- Last gear and output shaft of a waterproof servo. It turns 95 degrees each way. z = 0 at the lower bearing's underside.
- Lower bearing: inside this part, Ø13 x 3.5, on a fixed boss, so its outer ring turns.
- Upper bearing: 6 x 10 x 2.5, from z = 9.55. Above it an O-ring of 1 mm cord in a Ø7.6 pocket, up to z = 13.2.
- Horn: 25-tooth spline, 5.9 mm across, z = 14.05 to 18.05, M3 screw 6 mm deep.
- Sensor blade: 1.56 mm thick, springy, Ø3, z = 3.5 to 5.5.
- Stop pin: Ø2.5, at radius 5.7, z = 3.7 to 9.2, opposite the pinion at neutral.
- Driving pinion: 10 teeth, module 0.5, 20 degrees, shift +0.4, 10.75 mm away, from z = 1.85. Ratio 3.3:1. A Ø14.8 wheel turns on its axis above z = 6.7.
- Load: 3.14 N m, with 157 N across the spline.
- The top end is wet. 20,000 a year.

The spline lives in water and the teeth carry 3.14 / 0.00825 = 380 N, so the material is stainless steel 420, hardened. Metal injection moulding forms teeth, spline and blind slot together. Threading, reaming and grinding of the bearing seats follow.

The wheel has 33 teeth, 4.5 mm wide, and ends at z = 6.35, 0.35 mm under the neighbouring wheel. The neck above is 6.5 mm thick: it passes that wheel by 0.11 mm and still gives a shoulder below the 5.995 mm journal.

The lower bearing's seat is 0.01 mm tight, because its outer ring turns under a standing load. The slot is 1.5 mm wide, so the sprung blade has no play.

Behind the stop pin four tooth gaps are left solid. They never reach the pinion, and they leave 1.55 mm of wall round the press fit.

At the spline's root, 5.2 mm round the M3 thread, shear is 128 MPa.

CAD program (build123d, mm):

```python
"""Output gear."""

import math
from collections import namedtuple
from build123d import *

HEIGHT = 37.5
BOSS_H = 0.8
LIP_T = 0.65
RING_POCKET_H = 1.15
Stage = namedtuple("Stage", "module pinion wheel centres face backlash topped")
MESH_1 = Stage(0.3, 10, 49, 8.85, 1.0, 0.015, 0)
MESH_2 = Stage(0.3, 12, 49, 9.2, 1.5, 0.015, 0.05)
MESH_4 = Stage(0.5, 10, 33, 10.75, 4.5, 0.015, 0.1)  # its wheel runs as moulded and sintered
PRESSURE_ANGLE, SHIFT = 20, 0.4  # pinions are shifted out; each wheel takes the shift that its centres ask
GEAR_GAP, END_PLAY = 0.35, 0.15  # between gears that pass each other; between the neck's shoulder and the upper bearing
WHEEL_1_Z = 23.1
WHEEL_2_Z = OUTPUT_Z = WHEEL_1_Z + MESH_1.face + GEAR_GAP
WHEEL_4_Z = WHEEL_2_Z + MESH_2.face + GEAR_GAP  # the output gear's teeth begin above its skirt
BORE_LEAD = 0.1
SPLINE_TEETH, SPLINE_D, SPLINE_ROOT, SPLINE_LAND = 25, 5.9, 5.2, 0.2
SPLINE_TOP, SPLINE_L, SPLINE_CHAMFER = 42.5, 4.0, 0.4
HORN_THREAD, HORN_DRILL, HORN_DEPTH, HORN_DRILL_DEPTH, HORN_SINK = 3.0, 2.5, 6.0, 7.5, 4.0
UPPER_BEARING = (6.0, 10.0, 2.5)
LOWER_BEARING = (6.0, 13.0, 3.5)
RING_Z = HEIGHT + BOSS_H - LIP_T - RING_POCKET_H
UPPER_BEARING_Z = RING_Z - UPPER_BEARING[2]
NECK_D, JOURNAL_D, SKIRT_D = 6.5, 5.995, 14.7  # the upper bearing slips over the journal; the skirt holds the lower one
NECK_TOP = UPPER_BEARING_Z - END_PLAY
BEARING_TIGHT = 0.01
BEARING_LEAD = 0.2
RELIEF_D, RELIEF_H = 11.4, 0.2
SLOT_L, SLOT_W, SLOT_H, SLOT_LEAD = 4.2, 1.5, 2.0, 0.25  # takes the potentiometer's blade
STOP_AT = 5.7
STOP_D = 2.5
STOP_TIGHT = 0.01
STOP_DEPTH = 3.2
STOP_RIM_GAPS = 2  # tooth gaps each side of the pin that never mesh; they are moulded solid, as a wall for its press fit
ON_BASE, HANGING = (Align.CENTER, Align.CENTER, Align.MIN), (Align.CENTER, Align.CENTER, Align.MAX)


def tan(degrees):
    return math.tan(math.radians(degrees))


def level(z):
    return Plane.XY.offset(z)


def polar(r, a):
    return r * math.cos(a), r * math.sin(a)


def pinion_of(mesh):
    return dict(module=mesh.module, teeth=mesh.pinion, shift=SHIFT, backlash=mesh.backlash, pressure_angle=PRESSURE_ANGLE, topped=mesh.topped)


def wheel_of(mesh):
    angle, teeth = math.radians(PRESSURE_ANGLE), mesh.pinion + mesh.wheel
    working = math.acos(mesh.module * teeth / 2 * math.cos(angle) / mesh.centres)
    both = (math.tan(working) - working - math.tan(angle) + angle) * teeth / 2 / math.tan(angle)
    return {**pinion_of(mesh), "teeth": mesh.wheel, "shift": round(both - SHIFT, 2)}


def tip_d(gear):
    return gear["module"] * (gear["teeth"] + 2 + 2 * gear["shift"]) - gear["topped"]


def root_d(gear):
    return gear["module"] * (gear["teeth"] - 2.5 + 2 * gear["shift"])


def flank(gear, low, top, steps):
    """Radius and half angle of an involute tooth, from the radius low up to the radius top."""
    m, z, angle = gear["module"], gear["teeth"], math.radians(gear["pressure_angle"])
    base = m * z / 2 * math.cos(angle)
    at_base = (math.pi / 2 + 2 * gear["shift"] * math.tan(angle) - gear["backlash"] / m) / z + math.tan(angle) - angle
    first, last = (math.sqrt(max((r / base) ** 2 - 1, 0)) for r in (low, top))
    rolls = [math.sqrt(first ** 2 + (last ** 2 - first ** 2) * k / steps) for k in range(steps + 1)]
    return [(low, at_base)] * (low < base) + [(base * math.hypot(1, t), at_base - t + math.atan(t)) for t in rolls]


def teeth(gear):
    """The outline of a spur gear with round roots; a tooth lies on +x."""
    root, pitch, steps = root_d(gear) / 2, 2 * math.pi / gear["teeth"], 4
    side = flank(gear, root + gear["module"] / 4, tip_d(gear) / 2, steps)
    (low, foot), (tip, land) = side[0], side[-1]
    with BuildLine() as tooth:
        for way in (-1, 1):
            points = [polar(r, way * half) for r, half in side]
            if len(points) > steps + 1:
                Line(*points[:2])
            Spline(*points[-steps - 1:])
        ThreePointArc(polar(tip, -land), (tip, 0), polar(tip, land))
        ThreePointArc(polar(low, foot), polar(root, pitch / 2), polar(low, pitch - foot))
    with BuildSketch() as outline:
        make_face([edge.rotate(Axis.Z, math.degrees(k * pitch)) for k in range(gear["teeth"]) for edge in tooth.edges()])
    return outline.sketch


def spline_outline():
    """Corners of the spline's serration: straight flanks, a land at tip and root."""
    pitch, tip, root = 2 * math.pi / SPLINE_TEETH, SPLINE_LAND / SPLINE_D, SPLINE_LAND / SPLINE_ROOT
    tooth = [(SPLINE_ROOT, root - pitch / 2), (SPLINE_D, -tip), (SPLINE_D, tip), (SPLINE_ROOT, pitch / 2 - root)]
    return [polar(across / 2, k * pitch + a) for k in range(SPLINE_TEETH) for across, a in tooth]


def stop_rim():
    """The solid sector of the output wheel behind the stop pin, from tooth to tooth"""
    tip, half = tip_d(wheel_of(MESH_4)) / 2, STOP_RIM_GAPS * 2 * math.pi / MESH_4.wheel
    with BuildSketch() as sector:
        with BuildLine():
            ThreePointArc(polar(tip, -half), (tip, 0), polar(tip, half))
            Polyline(polar(tip, half), (0, 0), polar(tip, -half))
        make_face()
    return sector.sketch


def output_moulding(stock=0.0):
    """The output gear with its teeth, spline and slot; stock stands on the two bearing seats, and tapers to half of it for draft."""
    skirt, neck, top = WHEEL_4_Z - OUTPUT_Z, NECK_TOP - OUTPUT_Z, SPLINE_TOP - OUTPUT_Z
    face, journal, spline, pocket = skirt + MESH_4.face, JOURNAL_D / 2, top - SPLINE_L, LOWER_BEARING[2]
    with BuildPart() as splined:
        with BuildSketch(level(spline)):
            Polygon(*spline_outline(), align=None)
        extrude(amount=SPLINE_L)
        with Locations((0, 0, spline)):  # its end is chamfered
            Cone(SPLINE_D / 2 - SPLINE_CHAMFER + SPLINE_L, SPLINE_D / 2 - SPLINE_CHAMFER, SPLINE_L, align=ON_BASE, mode=Mode.INTERSECT)
    with BuildPart() as gear:
        with BuildSketch(level(skirt)):
            add(teeth(wheel_of(MESH_4)))
            add(stop_rim())
        extrude(amount=MESH_4.face)
        with BuildSketch(Plane.XZ):  # skirt, neck, and journal for bearing and ring
            Polygon((0, 0), (SKIRT_D / 2, 0), (SKIRT_D / 2, face), (NECK_D / 2, face), (NECK_D / 2, neck), (journal + stock, neck), (journal + stock / 2, spline - 0.2),
                    (SPLINE_D / 2, spline), (0, spline), align=None)
        revolve(axis=Axis.Z)
        add(splined.part)
        with BuildSketch(Plane.XZ):  # seat of the lower bearing
            seat = (LOWER_BEARING[1] - BEARING_TIGHT) / 2
            Polygon((0, 0), (seat + BEARING_LEAD, 0), (seat - stock / 2, BEARING_LEAD), (seat - stock, pocket), (RELIEF_D / 2, pocket), (RELIEF_D / 2, pocket + RELIEF_H),
                    (0, pocket + RELIEF_H), align=None)
        revolve(axis=Axis.Z, mode=Mode.SUBTRACT)
        with BuildSketch(level(pocket + RELIEF_H)):
            SlotOverall(SLOT_L, SLOT_W)
        extrude(amount=SLOT_H, mode=Mode.SUBTRACT)
        chamfer([e for e in gear.edges(Select.LAST) if abs(e.center().Z - pocket - RELIEF_H) < 0.01 and e.length < SLOT_L], SLOT_LEAD)
    return gear.part


face, top = WHEEL_4_Z + MESH_4.face - OUTPUT_Z, SPLINE_TOP - OUTPUT_Z
with BuildPart() as gear:
    add(output_moulding())
    with BuildSketch(Plane.XZ):  # tapped for the horn screw
        thread, drill, bottom = HORN_THREAD / 2, HORN_DRILL / 2, top - HORN_DRILL_DEPTH
        Polygon((0, top), (0, bottom - drill / tan(59)), (drill, bottom), (drill, top - HORN_DEPTH), (thread, top - HORN_DEPTH),
                (thread, top - HORN_SINK / 2 + thread), (HORN_SINK / 2, top), align=None)
    revolve(axis=Axis.Z, mode=Mode.SUBTRACT)
    with Locations((STOP_AT, 0, face)):  # reamed for the stop pin
        hole = (STOP_D - STOP_TIGHT) / 2
        Cylinder(hole, STOP_DEPTH, align=HANGING, mode=Mode.SUBTRACT)
        Cone(hole, hole + BORE_LEAD, BORE_LEAD, align=HANGING, mode=Mode.SUBTRACT)
        with Locations((0, 0, -STOP_DEPTH)):
            Cone(0, hole, hole / tan(59), align=HANGING, mode=Mode.SUBTRACT)

result = gear.part
```
